The moving contact of a 630 A vacuum interrupter sits on a copper stem. A flexible copper link feeds it, and this part joins link and stem.

Datum: the stem's axis and the link's upper face, breaker open.
- Stem: 25 mm, plain, with a keyway 5 wide down its rear. The part slides on from below and must then grip without marking or turning the stem.
- Link: lies underneath, 54 wide, to 20 behind the axis. Two M8 bolts come up through it, 18 to each side and 14 in front, and reach 13 above its face.
- Motion: 11 up, at 0.6 m/s closing and 1.1 m/s opening, 10,000 times.
- Room: a fixed seat stands 32 behind the axis. Bolt heads hang 38.7 above the link's face. The bore round it all is 128.
- A key can reach it from the right.
- 3,600 a year.

The joint has to carry 630 A, yet go on over a finished stem, so it is a split block that one screw closes. Copper conducts best here, and silver keeps the contact faces from oxidising. The block is sawn from drawn bar, faced, bored and tapped; the slit is sawn last.

It is 20 high. Round the stem, less the keyway, that gives 73.5 x 20 = 1,470 mm² of contact, or 0.4 A/mm². With the stroke of 11 it still passes 7.7 mm under the bolt heads. It is as wide as the link, 54, and ends 28 behind the axis, 4 short of the seat.

The 2 mm slit opens to the rear, over the keyway, where there is no contact to lose. An M8 screw crosses it 19 behind the axis, free in the right half and threaded in the left, so it draws them together. The link's two M8 threads go right through the block.

The model, in build123d:

```python
"""Stem clamp."""

from build123d import *

UP = (Align.CENTER, Align.CENTER, Align.MIN)
DOWN = (Align.CENTER, Align.CENTER, Align.MAX)
RIGHT = (1, 0, 0)
STEM_D = 25
CLAMP_T = 20
CLAMP_WIDE = 54
CLAMP_SCREW_Y = 19
STRAP_SCREWS = [(-18, -14), (18, -14)]
CLAMP_DEEP = 50
CLAMP_Y = 3
CLAMP_SLIT = 2


def facing(point, way):
    """The place of a screw whose head looks that way."""
    return Location(Plane(tuple(point), z_dir=tuple(way)))


with BuildPart() as clamp:
    with BuildSketch():
        with Locations((0, CLAMP_Y)):
            RectangleRounded(CLAMP_WIDE, CLAMP_DEEP, 1.5)
        Circle(STEM_D / 2, mode=Mode.SUBTRACT)
        Rectangle(CLAMP_SLIT, 30, align=(Align.CENTER, Align.MIN), mode=Mode.SUBTRACT)
        with Locations(*STRAP_SCREWS):
            Circle(4, mode=Mode.SUBTRACT)
    extrude(amount=CLAMP_T)
    with Locations(facing((0, CLAMP_SCREW_Y, CLAMP_T / 2), RIGHT)):
        Cylinder(4.5, CLAMP_WIDE, align=UP, mode=Mode.SUBTRACT)
        Cylinder(4, CLAMP_WIDE, align=DOWN, mode=Mode.SUBTRACT)

result = clamp.part
```
